A robot's cable harness comes down through the elbow axis, out of the inner arm. It must get round that arm and up into the outer link above. This part carries and covers it. The origin is the elbow axis at the arm's underside; x runs along the outer link.

- Arm: 120 mm wide and 60 mm high. Its centre line works to 40° on either side of +x, and metal stops it at 36.5°; it must be left free to 35°.
- Arm's cable bush: spigot 55 mm across, reaching down to z = -9 mm; it must turn free within 0.5 mm.
- Outer link: mating face at z = 64 mm. M5 screws from above at (160.8, 19.9) and (127.2, -5.3); 5 mm dowel holes at (164.4, 12.2) and (123.6, 2.4).
- Harness: 27 mm sleeve, bend radius 35 mm, then twelve loose lines of up to 6.5 mm and a thin earth lead. It must be reachable from below.
- Nothing below z = -80 mm.
- It carries only the harness. 500 a year.

The shape is a shallow pan with a hollow post, open below: a cored sand casting. At 500 a year a pattern costs far less than a die, and A356 casts well at the pan's 4.5 mm wall.

The pan is round the axis, 63 mm in radius, and drawn out to the post. Its top lies 4 mm under the arm. It is 53 mm deep, because the sleeve needs 35 mm for its bend and 13.5 mm for half its own width. A 56 mm bore leaves the bush its 0.5 mm.

The post must stand in the wedge between the arm's two end positions. It is 57 x 34 mm at the foot and turned by 37°, nearly along one side of that wedge. Its duct of 30 x 21 mm takes the lines packed four by three, 26.4 x 19.8 mm.

The post's long walls set the duct's width: the draft takes them from 5.3 mm at the pan to 3.9 mm at the top, and a core can shift in the sand. A duct 23 mm wide would leave only 2.9 mm at the top, which is too thin. At 21 mm the lines still have 0.6 mm on each side.

Two dowels in the post's top keep the bore true to the bush. Five M3 threads hold a lid below. Draft is 1.2°, and the lower edge is chamfered for hands.

The model, in FreeCAD:

```python
"""Elbow housing. Heights count from the robot's floor: the arm's underside, the brief's z = 0, lies at 225."""

import math
import FreeCAD as App
import Part
from FreeCAD import Vector

STOCK, DRAFT, FILLET = 2.5, 1.2, 3  # of the sand castings
LEAD_IN = 0.5
EDGE_BREAK = 0.5  # chamfer on the cut edges of castings and large lids that a hand meets
DOWEL_FIT = 0.02  # a dowel is so tight in the piece that keeps it, and so free in its mate
PITCH = {3: 0.5, 4: 0.7, 5: 0.8, 6: 1, 8: 1.25}


def polar(radius, angle, x=0, y=0):
    return x + radius * math.cos(math.radians(angle)), y + radius * math.sin(math.radians(angle))


CABLE_HOLE = 56
TIE_REACH = 21
ELBOW_R, ELBOW_UNDER, ELBOW_TOP, ELBOW_WALL = 63, 168, 221, 4.5
POST_AT, POST_ANGLE, POST_LENGTH, POST_W, POST_CORNER = (144, 7.3), 37, 57, 34, 10
POST_DUCT, POST_TOP = (30, 21), 289  # the draft leaves the post's long walls 3.9 at the top
# Holes: points, z, diameter, depth, way
POST_SCREWS = ([polar(side * TIE_REACH, POST_ANGLE, *POST_AT) for side in (-1, 1)], POST_TOP, 5, 12, -1)
POST_DOWELS = ([polar(side * 21, POST_ANGLE - 23.5, *POST_AT) for side in (-1, 1)], POST_TOP, 5, 6, -1)
ELBOW_LID_SCREWS = ([polar(56.5, 125), polar(56.5, 245), (73, -31.5), (74, 46.5), polar(22.5, POST_ANGLE, *POST_AT)], ELBOW_UNDER, 3, 7, 1)


def drill(part, points, z, d, depth, way):
    """Plain holes in the part."""
    return part.cut([Part.makeCylinder(d / 2, depth, Vector(x, y, z), Vector(0, 0, way)) for x, y in points])


def tap(part, holes):
    """Blind threads, with the tap drill three pitches deeper."""
    points, z, d, depth, way = holes
    part = drill(part, points, z, d, depth, way)
    return drill(part, points, z, d - PITCH[d], depth + 3 * PITCH[d], way)


def ream(part, dowels, fit=-DOWEL_FIT):
    """Blind dowel holes, with the drill a little deeper."""
    points, z, d, depth, way = dowels
    part = drill(part, points, z, d + fit, depth, way)
    return drill(part, points, z, d - 0.2, depth + 1.5, way)


def inner_corner(corner, start, end, inset):
    """Where two walls meet once both are moved in; start and end are the angles of their outward normals."""
    half = (end - start) % 360 / 2
    return polar(-inset / math.cos(math.radians(half)), start + half, *corner)


def outline(rounds, z, inset=0):
    """A closed wire of rounds with straight walls between them.

    Each round is x, y, radius and the angles of the outward normal at its start and end.
    A negative radius makes a hollow round, and zero a sharp corner.
    """
    runs = []
    for x, y, radius, start, end in rounds:
        if radius == 0:
            runs.append([Vector(*inner_corner((x, y), start, end, inset), z)])
        else:
            turn = (end - start) % 360 if radius > 0 else -((start - end) % 360)
            runs.append([Vector(*polar(radius - inset, start + turn * t, x, y), z) for t in (0, 0.5, 1)])
    edges = []
    for run, following in zip(runs, runs[1:] + runs[:1]):
        if len(run) == 3:
            edges.append(Part.Arc(*run).toShape())
        if run[-1].distanceToPoint(following[0]) > 1e-6:
            edges.append(Part.LineSegment(run[-1], following[0]).toShape())
    return Part.Wire(edges)


def tapered(rounds, start, end, inset=0):
    """The outline drawn from one height up to another, narrowing by the draft."""
    narrowing = (end - start) * math.tan(math.radians(DRAFT))
    return Part.makeLoft([outline(rounds, start, inset), outline(rounds, end, inset + narrowing)], True, True)


def oblong(length, width, corner, x=0, y=0, turn=0):
    rounds = []
    for i, (along, across) in enumerate([(1, -1), (1, 1), (-1, 1), (-1, -1)]):
        centre = polar(across * (width / 2 - corner), turn + 90, *polar(along * (length / 2 - corner), turn, x, y))
        rounds.append((*centre, corner, turn + 90 * (i - 1), turn + 90 * i))
    return rounds


def edges_at(part, z, within=0.01):
    return [e for e in part.Edges if all(abs(v.Z - z) < within for v in e.Vertexes)]


def break_edges(part, z):
    """Chamfers the outline of each face that lies at that height."""
    faces = [f for f in part.Faces if isinstance(f.Surface, Part.Plane) and abs(f.CenterOfMass.z - z) < 0.01]
    return part.makeChamfer(EDGE_BREAK, [edge for face in faces for edge in face.OuterWire.Edges])


def post_corner(along, across):
    return polar(across * POST_W / 2, POST_ANGLE + 90, *polar(along * POST_LENGTH / 2, POST_ANGLE, *POST_AT))


def touch_angle(point, side):
    """Where the wall from a point touches the circle about the elbow axis."""
    x, y = point
    return math.degrees(math.atan2(y, x) + side * math.acos(ELBOW_R / math.hypot(x, y)))


NEAR, FAR = post_corner(2 * POST_CORNER / POST_LENGTH - 1, -1), post_corner(1, 1)
# Outward normals of the straight walls, in their order round the plan
RIGHT, SIDE, END, LEFT = touch_angle(NEAR, -1), POST_ANGLE - 90, POST_ANGLE, touch_angle(FAR, 1)


def elbow_plan():
    """A circle about the elbow axis, drawn out to the post."""
    return [
        (0, 0, ELBOW_R, LEFT, RIGHT),
        (*NEAR, 0, RIGHT, SIDE),
        (*inner_corner(post_corner(1, -1), SIDE, END, POST_CORNER), POST_CORNER, SIDE, END),
        (*inner_corner(FAR, END, LEFT, POST_CORNER), POST_CORNER, END, LEFT),
    ]


ELBOW_PARTING = ELBOW_UNDER - STOCK


def elbow_blank():
    """The outside of the elbow housing as cast."""
    post = tapered(oblong(POST_LENGTH, POST_W, POST_CORNER, *POST_AT, POST_ANGLE), ELBOW_PARTING, POST_TOP + STOCK)
    # the post's blend into the top
    root = Part.makeCylinder(POST_LENGTH, 2, Vector(*POST_AT, ELBOW_TOP - 2)).fuse(post).removeSplitter()
    foot = [e for e in edges_at(root, ELBOW_TOP)
            if math.hypot(e.Vertexes[0].X - POST_AT[0], e.Vertexes[0].Y - POST_AT[1]) < POST_LENGTH - 1]
    root = root.makeFillet(FILLET, foot)
    root = root.common(tapered(elbow_plan(), ELBOW_PARTING, POST_TOP, 2.5))
    housing = tapered(elbow_plan(), ELBOW_PARTING, ELBOW_TOP)
    housing = housing.makeFillet(2.5, edges_at(housing, ELBOW_TOP))
    housing = housing.fuse(post).removeSplitter()
    return housing.fuse(root).removeSplitter()


LUG_R, LUG_BLEND = 4, 5


def blend_centre(lug, wall, through, side):
    """The centre of the blend between a lug and a straight wall, whose outside runs through a point."""
    nx, ny = polar(1, wall)
    gap = (lug[0] - through[0]) * nx + (lug[1] - through[1]) * ny + ELBOW_WALL + LUG_BLEND
    run = math.sqrt((LUG_R + LUG_BLEND) ** 2 - gap ** 2)
    return polar(side * run, wall + 90, *polar(-gap, wall, *lug))


def blended_lug(lug, before, wall_before, after, wall_after):
    """A lug that stands in from the wall, between its two blends."""
    start, end = [math.degrees(math.atan2(lug[1] - y, lug[0] - x)) for x, y in (before, after)]
    return [
        (*before, LUG_BLEND, wall_before, start),
        (*lug, -LUG_R, start, end),
        (*after, LUG_BLEND, end, wall_after),
    ]


def elbow_mouth():
    """The plan of the cored room, with lugs that stand in from its wall and are blended into it."""
    back_left, back_right, right, left, end = ELBOW_LID_SCREWS[0]
    room_r = ELBOW_R - ELBOW_WALL
    blend_r = room_r - LUG_BLEND
    swing = math.degrees(math.acos((blend_r ** 2 + 56.5 ** 2 - (LUG_R + LUG_BLEND) ** 2) / (2 * blend_r * 56.5)))
    rounds = []
    start = LEFT
    for lug, angle in ((back_left, 125), (back_right, 245)):
        before, after = angle - swing, angle + swing
        rounds.append((0, 0, room_r, start, before))
        rounds += blended_lug(lug, polar(blend_r, before), before, polar(blend_r, after), after)
        start = after
    rounds.append((0, 0, room_r, start, RIGHT))
    rounds += blended_lug(right, blend_centre(right, RIGHT, NEAR, -1), RIGHT, blend_centre(right, RIGHT, NEAR, 1), RIGHT)
    rounds.append((*inner_corner(NEAR, RIGHT, SIDE, ELBOW_WALL + LUG_BLEND), LUG_BLEND, RIGHT, SIDE))
    rounds += blended_lug(end, blend_centre(end, SIDE, NEAR, -1), SIDE, blend_centre(end, END, FAR, 1), END)
    rounds.append((*inner_corner(FAR, END, LEFT, POST_CORNER), POST_CORNER - ELBOW_WALL, END, LEFT))
    rounds += blended_lug(left, blend_centre(left, LEFT, FAR, -1), LEFT, blend_centre(left, LEFT, FAR, 1), LEFT)
    return rounds


def elbow_room():
    """The cored inside of the elbow housing, with the duct up through the post."""
    ceiling = ELBOW_TOP - ELBOW_WALL
    room = tapered(elbow_mouth(), ELBOW_PARTING, ceiling)
    room = room.makeFillet(FILLET, edges_at(room, ceiling))
    low = ceiling - 2 * FILLET
    duct = Part.Face(outline(oblong(*POST_DUCT, 6, *POST_AT, POST_ANGLE), low))
    return room.fuse(duct.extrude(Vector(0, 0, POST_TOP + STOCK - low))).removeSplitter()


housing = elbow_blank().cut(elbow_room())
housing = housing.common(Part.makeBox(400, 200, POST_TOP - ELBOW_UNDER, Vector(-200, -100, ELBOW_UNDER))).removeSplitter()
housing = break_edges(housing, ELBOW_UNDER)
housing = tap(housing, POST_SCREWS)
housing = ream(housing, POST_DOWELS)
housing = tap(housing, ELBOW_LID_SCREWS)
housing = housing.cut(Part.makeCylinder(CABLE_HOLE / 2, ELBOW_WALL, Vector(0, 0, ELBOW_TOP - ELBOW_WALL)))
# The chamfer at the mouth of the bore
housing = housing.cut(Part.makeCone(CABLE_HOLE / 2 + LEAD_IN, CABLE_HOLE / 2 - LEAD_IN, 2 * LEAD_IN, Vector(0, 0, ELBOW_TOP), Vector(0, 0, -1)))

result = housing.removeSplitter()
Part.show(result)
```
